A motor and a circuit board stand on the back of a sheet frame and need shielding from solvent vapour and drips. Positions are from the lower left of three M3 studs, which stand 4.8 mm out of the sheet at (0, 0), (30, 0) and (120, 103); depths are from the sheet's rear face. The motor with its flange and pulley fills x = -21.5 to 22.5, z = 74 to 121, and reaches 49 mm back. The board fills x = 31 to 109, z = 21 to 71, with screw heads 40 mm back, and a 40-way plug, needing 60 x 12 mm, must reach it at (70, 56) from behind. Leads rise close to the sheet between x = 53 and 91 and enter from below. The frame's left wall, with its outer face at x = -28.5, has a notch from z = 74.5 to 122.5, running 17.7 mm forward of the sheet, to be closed too. There are 65 mm of depth behind the sheet. We need 600 a year.

It only shields, so 1 mm aluminium 5052 is stiff enough, and it folds without cracking at a 1 mm inside radius. At 600 a year laser and press brake need no special tool. Black paint protects it.

The box is 142.6 mm wide, 122 mm high and 50.8 mm deep, which leaves 1 mm behind the motor's flange and stays well inside the 65 mm. The left cheek runs on forward, outside the frame's wall, and so closes the notch without another piece.

Two feet reach the studs, one below with two holes and one at the right. The holes are 3.6 mm, to take up the folding error. The floor is cut away for 65 mm beside the lower foot, 14 mm deep, where the leads come up. A 62 x 14 mm window with rounded corners lets the plug through. The folded corners are left slightly open, since nothing there has to be sealed against pressure. But drips must stay out, so the top runs over both sides to their outer faces, at the right to x = 113, and the sides end 0.2 mm below it. If top and right side ended where their bends do, a slot 1.6 mm wide would be open upward along the whole edge, just beside the board. At the two rear corners the last 5 mm of these edges stay open for the folding; a drip there falls more than 5 mm clear of the motor and the board.

CAD program (build123d, mm):

```python
"""Rear cover. Shields the X motor and the junction board from solvent vapour; its left cheek closes the wall's notch.
Measured from the frame's left front corner, with Y to the back: the lower left stud is at x = 30, z = 49, the sheet's rear face at y = 64.2."""

from build123d import *

SHEET, BEND = 1.2, 1.2
BACK = 63
REAR = BACK + SHEET
BELT_GAP_Z = (122.5, 173)
WALL_X = 1.5
WALL_NOTCH_Y = 46.5
COVER_SHEET = 1
COVER_X, COVER_Z, COVER_END = (0.4, 143), (56, 178), 115
COVER_FOOT = 13
COVER_STUDS = ((30, 49), (60, 49), (150, 152))
JUNCTION_AT = (100, 95)
HOST_PLUG_Z = 10
X, Y, Z = (1, 0, 0), (0, 1, 0), (0, 0, 1)
CUT = Mode.SUBTRACT


def outline(*corners):
    """A polygon through (u, v) or (u, v, corner radius)."""
    points = [c[:2] for c in corners]
    area = sum(a[0] * b[1] - a[1] * b[0] for a, b in zip(points, points[1:] + points[:1]))
    with BuildSketch(mode=Mode.PRIVATE) as sketch:
        Polygon(*(points if area > 0 else points[::-1]), align=None)
        for u, v, radius in (c for c in corners if len(c) == 3 and c[2]):
            fillet(sketch.vertices().sort_by_distance((u, v, 0))[0], radius)
    return sketch.sketch


def rect(u, v, radius=0):
    """A rectangle between two spans."""
    return outline((u[0], v[0], radius), (u[1], v[0], radius), (u[1], v[1], radius), (u[0], v[1], radius))


def span(middle, size):
    return (middle - size / 2, middle + size / 2)


def discs(places, d):
    with BuildSketch(mode=Mode.PRIVATE) as sketch:
        with Locations(*places):
            Circle(d / 2)
    return sketch.sketch


def shifted(points, by):
    """A polyline moved to its left."""
    ways = [(Vector(b) - Vector(a)).normalized() for a, b in zip(points, points[1:])]
    sides = [Vector(-w.Y, w.X) for w in ways]
    mitres = [sides[0], *((a + b) / (1 + a.dot(b)) for a, b in zip(sides, sides[1:])), sides[-1]]
    return [(p[0] + m.X * by, p[1] + m.Y * by) for p, m in zip(points, mitres)]


def fold(points, thickness=SHEET, radius=BEND):
    """The section of a bent sheet: one face follows the points, the metal lies to their left. One inside radius, or one for each bend."""
    turns = [(Vector(b) - Vector(a)).cross(Vector(c) - Vector(b)).Z > 0 for a, b, c in zip(points, points[1:], points[2:])]
    radii = radius if isinstance(radius, tuple) else (radius,) * len(turns)
    near = [0, *(r + thickness * left for r, left in zip(radii, turns)), 0]
    far = [0, *(r + thickness * (not left) for r, left in zip(radii, turns)), 0]
    return outline(*((*p, r) for p, r in zip(points, near)), *[(*p, r) for p, r in zip(shifted(points, thickness), far)][::-1])


def pad(axis, sketch, between, mode=Mode.ADD, taper=0):
    """Extrudes a sketch along an axis from one level to another. It is drawn in (y, z), (x, z) or (x, y)."""
    start, end = between
    plane = {X: Plane.YZ.offset(start), Y: Plane.XZ.offset(-start), Z: Plane.XY.offset(start)}[axis]
    for face in (plane * sketch).faces():
        extrude(face, abs(end - start), dir=Vector(axis) * (end - start), taper=taper, mode=mode)


t, (left, right), (bottom, top) = COVER_SHEET, COVER_X, COVER_Z
edge, gap = REAR + 0.4, 2 * t + 0.6
with BuildPart() as cover:
    pad(Z, fold([(right + COVER_FOOT, REAR + t), (right, REAR + t), (right, COVER_END), (left, COVER_END), (left, WALL_NOTCH_Y - 2)], t, t), (bottom + gap, top - gap))
    pad(X, fold([(REAR + t, bottom - COVER_FOOT), (REAR + t, bottom), (COVER_END, bottom), (COVER_END, top), (edge, top)], t, t), (left + gap, right - gap))
    pad(X, rect((WALL_NOTCH_Y - 2, COVER_END - 2 * gap), (top - gap, top - t - 0.2)), (left, left + t))
    pad(Z, rect((left, left + gap), (edge, COVER_END - 2 * gap)), (top - t, top))
    pad(X, rect((0, edge), (bottom, BELT_GAP_Z[0] - 2)), (0, WALL_X), CUT)
    for z in ((bottom, COVER_STUDS[2][1] - 12), (COVER_STUDS[2][1] + 12, top)):
        pad(X, rect((REAR, REAR + gap), z), (right - t, right + COVER_FOOT), CUT)
    # the upper right edge is closed against drips like the left one, but after the foot's relief, which would notch the top
    pad(X, rect((REAR + gap, COVER_END - 2 * gap), (top - gap, top - t - 0.2)), (right - t, right))
    pad(Z, rect((right - gap, right), (edge, COVER_END - 2 * gap)), (top - t, top))
    pad(Z, outline((0, REAR), (0, REAR + gap), (COVER_STUDS[0][0] - 10, REAR + gap), (COVER_STUDS[0][0] - 10, REAR)), (bottom - COVER_FOOT, bottom + t), CUT)
    pad(Z, outline((COVER_STUDS[1][0] + 10, REAR), (COVER_STUDS[1][0] + 10, REAR + 14, 2), (right - 8, REAR + 14, 2), (right - 8, REAR + gap), (right, REAR + gap), (right, REAR)), (bottom - COVER_FOOT, bottom + t), CUT)
    pad(Y, discs(COVER_STUDS, 3.6), (REAR, REAR + t), CUT)
    pad(Y, rect(span(JUNCTION_AT[0], 62), span(JUNCTION_AT[1] + HOST_PLUG_Z, 14), 3), (COVER_END - t, COVER_END), CUT)  # for the sampler's 40-way ribbon plug

result = cover.part
```
